- Hangs a clear polycarbonate safety sheet on a steel rail, in front of live 7.2 kV parts. No fastener may go through the sheet.
- Datum: the rail's front face, on which the sheet's back lies, and the top of the rail. The sheet reaches at least 8 mm above that top.
- The rail's top flange is 1.52 mm thick and 18 mm deep. Notches in it begin 11.4 mm behind the face and are open to the rear. They are 25.2 mm wide, or 31 mm at the sheet's outer end, where it must be free to grow.
- The hook rests on the flange in front of the notch and drops into the notch, so that the sheet can't slide or be pulled off.
- Raising the sheet by 14 mm must free it.
- Load: the heaviest sheet is 5.7 kg with the joint strip bonded to it, and two hooks may carry it all.
- Outdoor cabinet, −40 to 55 °C.
- 2400 a year.

With nothing allowed through the sheet, the hook has to be bonded to its back. Solvent bonding wants the same plastic on both sides, so the hook is polycarbonate too. Its section never changes, so it is sawn in 24 mm lengths from extruded angle, 20 × 20 × 8 mm, and needs no mould.

One leg reaches back from the sheet and rests on the flange. The other hangs down in the notch, from 12 to 20 mm behind the rail's face, with 0.6 mm of play. It reaches 12 mm below the top of the rail, so a 14 mm lift clears it by 2 mm. The 24 mm width has 0.6 mm of play to each side in the narrow notch and 3.5 mm in the wide one.

The 8 mm thickness is for the bond. The leg's end offers 24 × 8 = 192 mm², and half the heaviest sheet's weight is 28 N, so the joint sees 0.15 MPa in shear. The flange carries the leg up to 11.4 mm behind the joint, which bends it too: 28 × 11.4 = 319 N·mm on 24 × 8² / 6 = 256 mm³ gives 1.25 MPa at most. A sound solvent bond holds several times that.

The part in CadQuery (millimetres):

```python
"""Barrier hook."""

import cadquery as cq

HOOK_W = 24
HOOK_T = 8
HOOK_L = 20
HOOK_H = 20


def make_barrier_hook():
    """An angle with its outer corner at the origin, 20 behind the rail's face and 8 above its top; y points down, and z toward the sheet.
    The end of the leg along z is solvent bonded to the back of the sheet."""
    return (
        cq.Workplane("YZ")
        .polyline(
            [
                (0, 0),
                (HOOK_H, 0),
                (HOOK_H, HOOK_T),
                (HOOK_T, HOOK_T),
                (HOOK_T, HOOK_L),
                (0, HOOK_L),
            ]
        )
        .close()
        .extrude(HOOK_W / 2, both=True)
    )


result = make_barrier_hook()
```
